- Joins a robot arm's turret to the rotating inner ring of its main bearing, and closes the grease room below.
- Datum: the top of the inner ring. The fixed outer ring is level with it and must not be touched.
- Inner ring: bore 90 mm, twelve M8 holes on a 112 mm circle; the screws go down into a hub beneath.
- A fixed lip seal for a 190 mm shaft lies between 1 and 11 mm high. The base's rim ends at 11 mm.
- Turret: flat underside at 29 mm, with a 90 mm centring recess 6 mm deep. Its M8 screws come down on a 206 mm circle at 30, 60, 90, 120, 145, 170, 215, 240, 270 and 300°, and a 6 mm pin sits at (−80, 0).
- Cables need a 60 mm passage.
- Loads: 1,100 N m turning, 1,500 N m tilting.
- Yearly need: 60.

Two bolt circles have to share one disc: 112 mm for the bearing and 206 mm for the turret. The inner screws go in first, so their heads sink 13 mm into the top and the turret's flat face covers them. The outer ten get threads through the full 16 mm rim.

The seal runs on a 190 mm shoulder. That track decides the material: a lip would soon wear a groove in aluminium, so I use C45. The shoulder starts 1.5 mm above the bearing, which keeps it off the fixed outer ring. The rim above passes the base with a 2 mm gap.

Short spigots just under 90 mm centre the bearing below and the turret above. Both are turned, so the axes agree closely. The 76 mm bore leaves room for the cables. A reamed hole takes the pin that sets the turret's angle.

The part in CadQuery (millimetres):

```python
"""J1 table. Heights count from the sole of the robot's base; the top of the bearing's inner ring lies at z = 287."""

import math
import cadquery as cq

CLEARANCE = {3: 3.4, 4: 4.5, 5: 5.5, 6: 6.6, 8: 9, 10: 11, 12: 13.5, 16: 18}
COUNTERBORE = {3: 6.5, 4: 8.2, 5: 9.5, 6: 11, 8: 14, 10: 17.5, 16: 28}
LEAD_IN = 0.5
PLAY = 0.04
ROLLER_BEARING = {
    "J1": dict(d=90, outside=210, width=25, rollers=148, inner=112, outer=187, screw=8, count=12),
    "J4": dict(d=55, outside=120, width=15, rollers=85, inner=65, outer=105, screw=5, count=8),
    "J5": dict(d=35, outside=95, width=15, rollers=66, inner=45, outer=83, screw=4, count=8),
    "J6": dict(d=50, outside=80, width=13, rollers=64, count=0),
}
SEAL = {"J1": (190, 215, 10), "J1 lower": (65, 80, 8), "J4": (80, 100, 10), "J4 rear": (50, 62, 5), "J5": (56, 70, 6), "J6": (65, 80, 8), "J6 rear": (50, 62, 5)}  # DIN 3760
NECK_R = 118
NECK_TOP = 298
J1_BEARING_Z = 262
J1_BORE = 76
TABLE_TOP = 316
TABLE_CIRCLE = 206


def ring_of(d, count, start=0):
    return [(d / 2 * math.cos(a), d / 2 * math.sin(a)) for a in (math.radians(start + 360 * k / count) for k in range(count))]


TURRET_SCREWS = [ring_of(TABLE_CIRCLE, 1, a)[0] for a in (30, 60, 90, 120, 145, 170, 215, 240, 270, 300)]  # none under the turret's upright wall
TURRET_DOWEL = [(-80, 0)]


def roller_holes(joint, inner):
    b = ROLLER_BEARING[joint]
    return ring_of(b["inner"] if inner else b["outer"], b["count"], 180 / b["count"])


def make_j1_table():
    b = ROLLER_BEARING["J1"]
    top = J1_BEARING_Z + b["width"]
    spigot_r = (b["d"] - PLAY) / 2
    seal_r = SEAL["J1"][0] / 2
    profile = [
        (J1_BORE / 2, top - 10),
        (spigot_r - LEAD_IN, top - 10),
        (spigot_r, top - 10 + LEAD_IN),
        (spigot_r, top),
        (65, top),
        (65, top + 1.5),
        (seal_r - LEAD_IN, top + 1.5),
        (seal_r, top + 1.5 + LEAD_IN),
        (seal_r, NECK_TOP + 2),
        (NECK_R - LEAD_IN, NECK_TOP + 2),
        (NECK_R, NECK_TOP + 2 + LEAD_IN),
        (NECK_R, TABLE_TOP),
        (spigot_r, TABLE_TOP),
        (spigot_r, TABLE_TOP + 5 - LEAD_IN),
        (spigot_r - LEAD_IN, TABLE_TOP + 5),
        (J1_BORE / 2, TABLE_TOP + 5),
    ]
    return (
        cq.Workplane("XZ")
        .polyline(profile)
        .close()
        .revolve(360, (0, 0, 0), (0, 1, 0))
        .copyWorkplane(cq.Workplane("XY", origin=(0, 0, TABLE_TOP)))
        .pushPoints(roller_holes("J1", True))
        .cboreHole(CLEARANCE[8], COUNTERBORE[8], 13)
        .pushPoints(TURRET_SCREWS)
        .hole(8)
        .pushPoints(TURRET_DOWEL)
        .hole(6, 10)
    )


result = make_j1_table()
```
